- Job: the joint piece at the end of a short pull rod in a robot hand's finger linkage. It lets the rod turn and lean while it pulls.
- Pin: hardened steel, 2 mm, ground to s6. The piece must stay fixed on it.
- Fork round the piece: 4.4 mm between its faces at the narrowest, centred on the rod.
- Rod: a steel socket of 5.00 mm spherical diameter, centred on the pin's axis. Its band is 2.1 mm wide where it takes the pull.
- Motion: slow swinging about the pin, and up to 26 degrees of lean to either side.
- Load: up to 260 N when a drive stalls.
- Dry indoor air, with grease at assembly.
- 2,200 a year.

The socket is steel and the motion is slow under load, so I choose phosphor bronze, which runs well on steel with a little grease. At stall the pressure is about 260 / (5 × 2.1) = 25 MPa.

The piece is turned from bar in one go: a 4.98 mm sphere, which leaves 0.02 mm of play in the socket, with a 2 mm bore. To H7 that bore sits 4 to 20 µm tight on the pin, so all movement takes place on the sphere.

Two flats make it 4.3 mm wide, which leaves 0.05 mm a side in the fork. A wider ball would rub there; a much narrower one would lose the sphere that the leaning socket needs. At this width the 2.1 mm band can lean about 35 degrees before it runs off the edge, against the 26 asked.

One mouth of the bore is chamfered to 2.3 mm to lead the pin in. That leaves a land of only 0.1 mm on its flat, so the chamfer can't grow.

The model, in build123d:

```python
"""Ball."""

import math
from typing import NamedTuple
from build123d import *

PIN = 2
STOUT_PIN = 2.5
BALL = 4.98
BALLS = {"Ball": (PIN, 4.3, 2.3), "Knuckle ball": (STOUT_PIN, 4, 2.7)}  # bore, width, mouth
NOSE = 5.5
NOSE_PITCH = 0.5
Z = Vector(0, 0, 1)
CUT = Mode.SUBTRACT
COARSE = {1.6: 0.35, 2: 0.4, 2.5: 0.45, 3: 0.5, 4: 0.7, 5: 0.8, NOSE: NOSE_PITCH, 6: 1, 8: 1.25}


def plus(a, b):
    return (a[0] + b[0], a[1] + b[1])


def turned(p, angle):
    c, s = math.cos(math.radians(angle)), math.sin(math.radians(angle))
    return (p[0] * c - p[1] * s, p[0] * s + p[1] * c)


def heading(a, b=(0, 0)):
    return math.degrees(math.atan2(a[1] - b[1], a[0] - b[0]))


def wrapped(circles):
    """The face inside a string drawn anticlockwise round circles (u, v, r); a negative r makes a hollow, 0 a corner."""
    lines = []
    for a, b in zip(circles, circles[1:] + circles[:1]):
        way = heading(b, a) - math.degrees(math.asin((b[2] - a[2]) / math.dist(a[:2], b[:2])))
        lines.append((plus(a, turned((0, -a[2]), way)), plus(b, turned((0, -b[2]), way)), way))
    edges = []
    for (start, end, way), following in zip(lines, lines[1:] + lines[:1]):
        if math.dist(start, end) > 1e-5:
            edges.append(Edge.make_line(start, end))
        if math.dist(end, following[0]) > 1e-5:
            edges.append(Edge.make_tangent_arc(end, turned((1, 0), way), following[0]))
    return Face(Wire(edges))


def rounded(corners):
    """The face of an anticlockwise polygon (u, v), whose corners (u, v, r) are rounded."""
    circles = []
    for before, p, after in zip(corners[-1:] + corners[:-1], corners, corners[1:] + corners[:1]):
        bend = (heading(after, p) - heading(p, before) + 180) % 360 - 180
        r = math.copysign(p[2], bend) if len(p) > 2 else 0
        circles.append((*plus(p, turned((0, r / math.cos(math.radians(bend / 2))), heading(p, before) + bend / 2)), r))
    return wrapped(circles)


def span(u0, u1, v0, v1, r=0):
    u0, u1, v0, v1 = min(u0, u1), max(u0, u1), min(v0, v1), max(v0, v1)
    return rounded([(u0, v0, r), (u1, v0, r), (u1, v1, r), (u0, v1, r)])


class Bore(NamedTuple):
    """A hole from its mouth. kind: drilled, reamed, tapped (drawn at the major diameter) or flat (a counterbore); sink: its chamfer's diameter."""

    at: tuple
    way: Vector
    d: float
    depth: float
    kind: str = "drilled"
    sink: float = 0
    blind: bool = False

    @property
    def drill(self):
        return round(round(self.d * 20) / 20 - {"tapped": COARSE.get(self.d), "reamed": 0.15 if self.d < 4 else 0.2}.get(self.kind, 0), 2)

    @property
    def drilled_depth(self):
        return self.depth + self.blind * {"tapped": 2 * COARSE.get(self.d, 0), "reamed": 0.6}.get(self.kind, 0)


def bore(holes):
    """Cuts holes into the part that is being built."""
    for h in holes:
        lead = max(h.sink - h.d, 0) / 2
        section = [(0, 0), (h.d / 2 + lead, 0), *[(h.d / 2, lead)] * bool(lead), (h.d / 2, h.depth)]
        if h.drilled_depth > h.depth:
            section += [(h.drill / 2, h.depth), (h.drill / 2, h.drilled_depth)]
        section.append((0, h.drilled_depth + 0.3 * h.drill * h.blind))
        plane = Plane(origin=h.at, z_dir=h.way)
        revolve(plane * Face(Wire.make_polygon([(r, 0, z) for r, z in section])), Axis(h.at, h.way), mode=CUT)


name = "Ball"

pin, width, mouth = BALLS[name]
with BuildPart() as ball:
    with BuildSketch(Plane.XZ):
        Circle(BALL / 2)
        add(span(pin / 2, BALL, -width / 2, width / 2), mode=Mode.INTERSECT)
    revolve(axis=Axis.Z)
    bore([Bore((0, 0, width / 2), -Z, pin, width, sink=mouth)])

result = ball.part
```
